The hollow aluminium beam of a pruning robot has a service window in its side, through which a belt clamp is tightened. This part closes the window against twigs and splashes; it need not be watertight. From the window's centre, the opening is 60 mm long and 22 mm high, and two M3 threads lie 36 mm to each side in the beam's 3 mm wall. The side is 30 mm high with edges rounded by 1 mm. Canes brush along it, so nothing should stand out far. It comes off perhaps once a season. 120 are made a year.

Only twigs and splashes load this cover, so thin sheet is enough: 0.91 mm 5052 aluminium, laser-cut flat. It doesn't rust, and aluminium on an aluminium beam forms no corrosion couple.

It is 84 × 28 mm. That overlaps the window by 3 mm above and below and stops 1 mm short of the beam's edges, where their rounding begins. At the ends it overlaps by 12 mm, enough for the two 3.4 mm screw holes with 6 mm from hole centre to edge. Corners of 3 mm keep it from snagging canes or fingers. Two screws are all that a yearly service needs, and the thin sheet leaves most of a short M3 screw for the wall's thread.

The part in FreeCAD (millimetres):

```python
"""Window cover."""

import FreeCAD as App
import Part
from FreeCAD import Vector

FOIL = 0.91
CLEAR = {3: 3.4, 4: 4.5, 5: 5.5, 6: 6.6, 8: 9}
BEAM_H = 30
WINDOW_SCREWS = (-36, 36)


def block(x0, x1, y0, y1, z0, z1, r):
    """A box with its upright edges rounded by r."""
    box = Part.makeBox(x1 - x0, y1 - y0, z1 - z0, Vector(x0, y0, z0))
    upright = [e for e in box.Edges if e.BoundBox.ZLength > (z1 - z0) / 2]
    return box.makeFillet(r, upright)


def pierce(shape, spots, d):
    box = shape.BoundBox
    holes = [Part.makeCylinder(d / 2, box.ZLength + 2, Vector(x, y, box.ZMin - 1)) for x, y in spots]
    return shape.cut(holes)


cover = block(WINDOW_SCREWS[0] - 6, WINDOW_SCREWS[1] + 6, 1 - BEAM_H / 2, BEAM_H / 2 - 1, 0, FOIL, 3)
cover = pierce(cover, [(x, 0) for x in WINDOW_SCREWS], CLEAR[3])

result = cover
Part.show(result)
```
